Three short masts on a drone carry satellite receivers and fold down for transport. This is the foot they fold on; we need 900 a year.

It stands on a 2 mm plate with two 3.4 mm holes, 30 mm apart, for M3 x 8 screws from below. The mast's pivot is 17 mm above the plate and runs parallel to the line of holes. The pivot is an M3 x 20 screw. The mast ends in a knuckle 8.5 mm wide whose flat heel and flat side both lie 5.5 mm from the pivot: they must stop the mast upright and at 90 degrees. A 13 mm nut on the mast runs down to 7 mm above the pivot and should lock it upright.

The mast weighs about 50 g, nearly all of it 140 mm above the pivot, and sees three times its weight in landings.

The foot has to hold a pivot, two stops and a seat for the nut in true relation, so it is milled from one block of aluminium 6061.

A fork, 20 mm wide, takes the knuckle in an 8.7 mm slot, which leaves 0.1 mm at each side. The slot's floor is 11.5 mm above the plate, exactly 5.5 below the pivot. The knuckle's heel rests on it upright, and its side rests on it folded, so one flat face makes both stops.

The fork's top lies 7 mm above the pivot. The nut bears on both cheeks there and locks the mast.

One cheek has a clear hole for the pivot screw and the other is tapped, so no loose nut is needed. The body is 11.5 mm high over the mounting screws, because their M3 threads with the drill's run-out go 9.5 mm deep.

CAD program (build123d, mm):

```python
"""Mast base."""

import math
from build123d import *

MAST_PIVOT = 17
KNUCKLE_R = 5.5
KNUCKLE_W = 8.5
MAST_FORK = 20
FORK_TOP = 7
MAST_SCREW_X = 15
FOOT, HEAD = (Align.CENTER, Align.CENTER, Align.MIN), (Align.CENTER, Align.CENTER, Align.MAX)
PITCH = {2.5: 0.45, 3: 0.5, 4: 0.7, 5: 0.8}


def square(x, y=None):
    return [(i * x, j * (y or x)) for i, j in ((1, 1), (-1, 1), (-1, -1), (1, -1))]


def outline(points):
    """A polygon; a third number rounds that corner."""
    with BuildSketch(mode=Mode.PRIVATE) as sketch:
        with BuildLine():
            Polyline(*[p[:2] for p in points], close=True)
        make_face()
        for x, y, r in (p for p in points if len(p) == 3):
            fillet(sketch.vertices().sort_by_distance((x, y, 0))[0], r)
    face = sketch.sketch.face()
    return face if face.normal_at().Z > 0 else -face


def level(z):
    return Plane.XY.offset(z)


def flank(x):
    """Looks to +x; its coordinates are y and z."""
    return Plane.YZ.offset(x)


def drill(plane, spots, d, depth):
    """Holes into the plane; a negative depth goes the other way."""
    with Locations(plane), Locations(*spots):
        Cylinder(d / 2, abs(depth), align=HEAD if depth > 0 else FOOT, mode=Mode.SUBTRACT)


def tap(plane, spots, d, depth):
    """Blind threads, drilled four pitches deeper."""
    drill(plane, spots, d, depth)
    drill(plane, spots, d - PITCH[d], depth + math.copysign(4 * PITCH[d], depth))


floor = MAST_PIVOT - KNUCKLE_R
with BuildPart() as base:
    for length, height in ((48, 7), (38, floor)):
        extrude(outline([(*p, 3) for p in square(length / 2, 7)]), height)
    extrude(outline([(*p, 1) for p in square(MAST_FORK / 2, FORK_TOP)]), MAST_PIVOT + FORK_TOP)
    with Locations((0, 0, floor)):
        Box(KNUCKLE_W + 0.2, 20, 20, align=FOOT, mode=Mode.SUBTRACT)
    drill(flank(0), [(0, MAST_PIVOT)], 3.2, -MAST_FORK / 2)
    drill(flank(0), [(0, MAST_PIVOT)], 3, MAST_FORK / 2)
    tap(level(0), [(-MAST_SCREW_X, 0), (MAST_SCREW_X, 0)], 3, -7.5)

result = base.part
```
